The right upper arm of a robot is closed by two half shells that meet on the plane through its axis, and this is the front one. From the shoulder's centre, with x toward the chest and z up the arm, it surrounds a frame and drives that reach 35 mm from the arm's axis, and the fork on the shaft's end, which swings with the shaft and reaches 37.6 mm from the shoulder's centre; the back half has ways for 2.9 × 16 tapping screws at x ±27, z −62 and x ±29, z −138, whose heads sit 5 mm behind the joint. The shoulder's shaft with its saddle, 37 mm across, enters from the chest side and swings from 8° to 78° above x. A 2 mm panel over the shell must pass inside a cap of 44 mm radius, and an elbow cover of 37 mm radius, which turns, begins at z −197. Visitors may press with 100 N; 50 a year.

The shell hides the mechanism and has to let the shaft swing through it. At 50 a year, a double-curved half with bosses is sintered in PA12 rather than moulded, then painted black.

The outside is a ball of 41 mm radius at the shoulder, so a 2 mm panel on it still clears the 44 mm cap by 1 mm. It tapers toward 38 mm, close to the elbow cover, and ends at z −196, 1 mm short of it. The wall is 2.5 mm. Its inside narrows to 35.5 mm at the elbow end, so frame and drives, which reach 35 mm, clear it all the way. At the shoulder the inside is 38.5 mm, which leaves the swinging fork 0.9 mm.

The slot for the shaft is 40 mm across both halves, half of it in this one. It leaves 1.5 mm beside the saddle and runs past both ends of the swing.

Four 8 mm bosses take the screws in 2.3 mm pilot holes, 14 mm deep. About 11 mm of thread bites, and the screws never bottom. A 0.4 mm joint between the halves absorbs printing error.

CAD program (CadQuery, mm):

```python
"""Right upper arm front."""

import math
import cadquery as cq

ARM_WALL = 2.5
SEAM = 0.4
LARGE_HORN = 32
ARM_SEAM = 196
SHOULDER_R = 41
ARM_SEAM_R = 38
ARM_SCREWS = ((27, -62), (-27, -62), (29, -138), (-29, -138))
ROLL_REST, ROLL_END = 8, 78  # the arm hangs so far out beside the chest, and rises so far
PILOT = {2: 1.6, 2.2: 1.7, 2.9: 2.3, 3.5: 2.8}  # for thread-forming screws


def sin(degrees):
    return math.sin(math.radians(degrees))


def cos(degrees):
    return math.cos(math.radians(degrees))


def upper_arm_form(grow=0.0):
    return capsule(SHOULDER_R + grow, ARM_SEAM_R + grow, ARM_SEAM + 4)


def sector(r, a, b):
    """The outline of a wide wedge between two angles."""
    return [(0, 0), *((r * cos(a + (b - a) * k / 4), r * sin(a + (b - a) * k / 4)) for k in range(5))]


def capsule(r0, r1, length):
    """Two balls, at the origin and length below it, and the cone that touches both."""
    s = (r0 - r1) / length
    c = math.sqrt(1 - s * s)
    return (
        cq.Workplane("YZ")
        .moveTo(0, r0)
        .threePointArc((r0 * cos(45), r0 * sin(45)), (r0 * c, -r0 * s))
        .lineTo(r1 * c, -length - r1 * s)
        .threePointArc((r1 * cos(45), -length - r1 * sin(45)), (0, -length - r1))
        .close()
        .revolve(360, (0, 0), (0, 1))
    )


r = LARGE_HORN / 2 + 2

front = (
    cq.Workplane("XY")
    .box(120, 60 - SEAM / 2, ARM_SEAM + 60, centered=(True, False, False))
    .translate((0, -60, -ARM_SEAM))
)
bosses = cq.Workplane("XZ").pushPoints(ARM_SCREWS).circle(4).extrude(150, both=True)
shell = upper_arm_form().intersect(front).cut(upper_arm_form(-ARM_WALL).cut(bosses))

# slot for the pitch shaft and the cap's saddle
slot = (
    cq.Workplane("XZ")
    .polyline(sector(80, ROLL_REST - 2, ROLL_END + 12))
    .close()
    .extrude(r + 2, both=True)
)
shell = shell.cut(slot)
for a in (ROLL_REST - 2, ROLL_END + 4):
    along = cq.Plane(origin=(0, 0, 0), xDir=(0, 1, 0), normal=(cos(a), 0, sin(a)))
    shell = shell.cut(cq.Workplane(along).circle(r + 2).extrude(70))

# pilots for the screws that draw the two shells together from behind
pilots = (
    cq.Workplane("XZ", origin=(0, 1, 0))
    .pushPoints(ARM_SCREWS)
    .circle(PILOT[2.9] / 2)
    .extrude(15)
)
result = shell.cut(pilots)
```
